- A level arm on the side of a robot's pedestal. It carries an upright post, over which spare lengths of lead are hung.
- Datum: the flat face of the pedestal's steel column. The arm's centreline leaves it squarely, 42 mm from the nearer edge of the flat.
- The post is a steel tube of 31.75 mm, 192 mm high, welded on top of the arm, with its axis 205 mm from the column.
- Load: some 10 kg of lead, but a fitter may lean on the post with 500 N.
- Spatter and dust must not collect inside.
- 150 a year.

A fitter's 500 N is the case to size for, not the leads. It is worst as a sideways push at the post's top, 205 mm out from the column and 217 mm above the arm's centreline. A 50.8 mm square box section with a 3.2 mm wall then bends at 500 x 205 / 8,410 = 12 MPa and twists at 500 x 217 / 14,300 = 7.6 MPa. Together that is √(12² + 3 x 7.6²) = 18 MPa, and S235 yields at 235 MPa, so it is far stronger than it need be.

The post's weld decides the width. With its rounded corners the box has a flat of 38 mm on top, which leaves 3 mm for the weld on each side of the 31.75 mm post. A round tube would need a saddle cut under the post.

The arm is S235, sawn square to 230 mm and welded to the column by its plain end. It runs 9.5 mm past the post, so the weld goes all round. The outer end stays open for a standard tube plug, which keeps the dust out.

The part in CadQuery (millimetres):

```python
"""Hose arm."""

import cadquery as cq

HOSE_ARM = 50.8
HOSE_ARM_LENGTH = 230
LIGHT_WALL = 3.175


def tube(w, h, wall, length):
    """Rolled box section."""
    outside = cq.Workplane("YZ").rect(w, h).extrude(length).edges("|X").fillet(2 * wall)
    inside = cq.Workplane("YZ").rect(w - 2 * wall, h - 2 * wall).extrude(length).edges("|X").fillet(wall)
    return outside.cut(inside)


result = tube(HOSE_ARM, HOSE_ARM, LIGHT_WALL, HOSE_ARM_LENGTH)
```
